Under a garden robot a hatch closes the bay of a 0.6 kg battery, which hangs on its contacts and must not shake loose or get wet. The bay's mouth is 64.5 x 124 mm with 6 mm corners, and its edge is a wall 3 mm thick; the hatch's flat inner face stops 2 mm below that edge, and between the hatch's own rim and screw bosses 69.9 x 130.8 mm is free. The battery's end, 84 mm wide and centred on the mouth, is level with the edge and covers 44.6 mm of its shorter side. 30,000 pads are needed a year.

Two jobs lie in one plane, 2 mm above the hatch: sealing the mouth and holding up the battery. One flat piece of closed-cell foam does both; an open-cell one would soak up water. At 3 mm thick it is squeezed by a third, which takes up the tolerances of hatch and bay.

The rim is 4 mm wide. It overlaps the bay's wall by 2.5 mm, enough to seal, and its outline of 69.5 x 129 mm just fits between the screw bosses.

A bar 14 mm wide crosses the middle and presses on the battery over 14 x 44.6 = 624 mm². The battery's 6 N asks for only 0.01 MPa there. Two windows leave the rest open, so the hatch needn't squeeze a full sheet when its screws are tightened.

The pad has one thickness and no detail in height, so it is cut from sheet on a steel-rule die.

The model, in CadQuery:

```python
"""Hatch pad. Its rim seals the bay's mouth, and its bar keeps the pack up on its terminals.

x runs rearward from the mower's rear axle, so the mouth's middle is at x = 58.25, y = 0; z = 0 is the face that lies on the hatch.
"""

import cadquery as cq

BAY_MOUTH = [(26, 62, 6), (90.5, 62, 6)]    # wider than the pack by a finger on each side
HATCH_PAD_T = 3
HATCH_PAD_OVER = 2.5
HATCH_PAD_W = 4
HATCH_PAD_BAR = 14

(x0, y, r), (x1, _, _) = BAY_MOUTH
middle = (x0 + x1) / 2


def hatch_pad_windows():
    inset = HATCH_PAD_W - HATCH_PAD_OVER
    y0, y1 = HATCH_PAD_BAR / 2, y - inset
    return (
        cq.Workplane("XY")
        .pushPoints([(middle, side * (y0 + y1) / 2) for side in (-1, 1)])
        .rect(x1 - x0 - 2 * inset, y1 - y0)
        .extrude(HATCH_PAD_T)
        .edges("|Z")
        .fillet(4.5)
    )


pad = (
    cq.Workplane("XY")
    .center(middle, 0)
    .rect(x1 - x0 + 2 * HATCH_PAD_OVER, 2 * (y + HATCH_PAD_OVER))
    .extrude(HATCH_PAD_T)
    .edges("|Z")
    .fillet(r + HATCH_PAD_OVER)
    .cut(hatch_pad_windows())
)

result = pad
```
